This is the long foot of a router's rotary axis, carrying a fixed headstock and a sliding tailstock. Measure x from its middle, y across, z from its top.

- Table: M8 low-head screws at x ±80 and ±240, y 0. The tailstock's saddle sweeps over two of them.
- Rail: 12 wide, 195 long, centred at x -136.5, y -36.5, foot at z -2; eight M3 screws at 25 pitch. It must lie straight.
- Headstock: four M6 screws from below at x 120 and 160, y ±40; two 5 mm dowels at x 140, y ±40.
- Saddle clamps: M6 threads at y 39, every 10 mm from x -230 to -30. Stop screws, M6, at x -241 and -30.
- Cable anchor: one M3 at x 181, y 14.
- Loads: 500 N along and 200 N across, 65 above the top.
- One person lifts the whole unit, 14 kg at most, so weight counts.
- 500 a year.

Weight settles the material: 500 x 100 x 12 mm is 1.6 kg in aluminium 6061 and 4.7 in steel. I mill it from plate on both faces.

Twelve millimetres gives the M6 clamp threads two diameters of depth. It also lets the table screws sink 6.5 mm, below the saddle's path, with 5.5 mm left under their heads. The headstock's screws are sunk just as far from below, so the base lies flat on the table.

The rail sits in a groove 2 mm deep and 12.1 wide. The 0.1 mm of play lets it be pushed against the far wall, which keeps it straight while its screws are tightened. The groove is 208 long, so its round ends stay clear of the rail's square ones.

The dowel holes are reamed to 4.99 for a press fit. Six further sunk M6 holes lie at x 180 to 220.

The model, in build123d:

```python
"""Base. Here z counts up from its underside, so the brief's z 0, the top, lies at z 12."""

from build123d import *

PITCH = {3: 0.5, 4: 0.7, 5: 0.8, 6: 1, 8: 1.25, 10: 1.5}
CLEAR = {3: 3.4, 4: 4.5, 5: 5.5, 6: 6.6, 8: 9}
COUNTERBORE = {3: 6, 4: 8, 5: 10, 6: 11, 8: 14}
SMALL_THREAD = 7
EDGE = 0.7  # chamfer on base and headstock
BASE_L, BASE_W, BASE_T = 500, 100, 12
TABLE_HOLE, TABLE_HOLES = 13.5, [(x, 0) for x in (-240, -80, 80, 240)]
TABLE_SINK = 6.5  # the low-head M8 table screws (DIN 7984) lie sunk, so that the saddle rolls over them
ROW_Y, ROW = 39, range(-230, -29, 10)  # M6, for the saddle's clamp screws
STOPS = [(-241, ROW_Y), (ROW[-1], ROW_Y)]
FOOT_Y, FOOT_SINK = 40, 6.5
FOOT_SCREWS = [(x, y) for x in (120, 160) for y in (-FOOT_Y, FOOT_Y)]
SPARE_HOLES = [(x, y) for x in (180, 200, 220) for y in (-FOOT_Y, FOOT_Y)]
FOOT_DOWELS = [(140, y) for y in (-FOOT_Y, FOOT_Y)]
DOWEL_PRESS = 4.99
RAIL_X = -136.5
RAIL_Y = -36.5
RAIL_W = 12
RAIL_PITCH = 25
RAIL_HOLES = [(k - 3.5) * RAIL_PITCH for k in range(8)]
GROOVE_L, GROOVE_W, GROOVE_DEPTH = 208, RAIL_W + 0.1, 2
GROOVE_Y = RAIL_Y - (GROOVE_W - RAIL_W) / 2  # the rail lies against the groove's far wall
MOUNT_AT = (181, 14)


def face_at(z):
    return Plane.XY.offset(z)


def from_below(z, places=((0, 0),)):
    """Places for holes into a face at z that looks down."""
    return [Location((x, y, z), (180, 0, 0)) for x, y in places]


def tapped(d, depth):
    """A blind thread, its core drilled three pitches deeper."""
    Hole(d / 2, depth)
    Hole((d - PITCH[d]) / 2, depth + 3 * PITCH[d])


def sunk(d, sink):
    CounterBoreHole(CLEAR[d] / 2, COUNTERBORE[d] / 2, sink)


with BuildPart() as base:
    Box(BASE_L, BASE_W, BASE_T, align=(Align.CENTER, Align.CENTER, Align.MIN))
    chamfer(base.edges().filter_by(Axis.Z), EDGE)
    chamfer(base.edges().filter_by(Plane.XY), EDGE)
    with BuildSketch(face_at(BASE_T)), Locations((RAIL_X, GROOVE_Y)):
        SlotOverall(GROOVE_L, GROOVE_W)
    extrude(amount=-GROOVE_DEPTH, mode=Mode.SUBTRACT)
    with Locations([(RAIL_X + x, RAIL_Y) for x in RAIL_HOLES]):
        Hole(3 / 2)
    with Locations([(x, ROW_Y) for x in ROW] + STOPS[:1]):
        Hole(6 / 2)
    with Locations(face_at(BASE_T)), Locations(TABLE_HOLES):
        CounterBoreHole(CLEAR[8] / 2, TABLE_HOLE / 2, TABLE_SINK)
    with Locations(FOOT_DOWELS):
        Hole(DOWEL_PRESS / 2)
    with Locations(face_at(BASE_T)), Locations(MOUNT_AT):
        tapped(3, SMALL_THREAD)
    with Locations(from_below(0, FOOT_SCREWS + SPARE_HOLES)):
        sunk(6, FOOT_SINK)

result = base.part
```
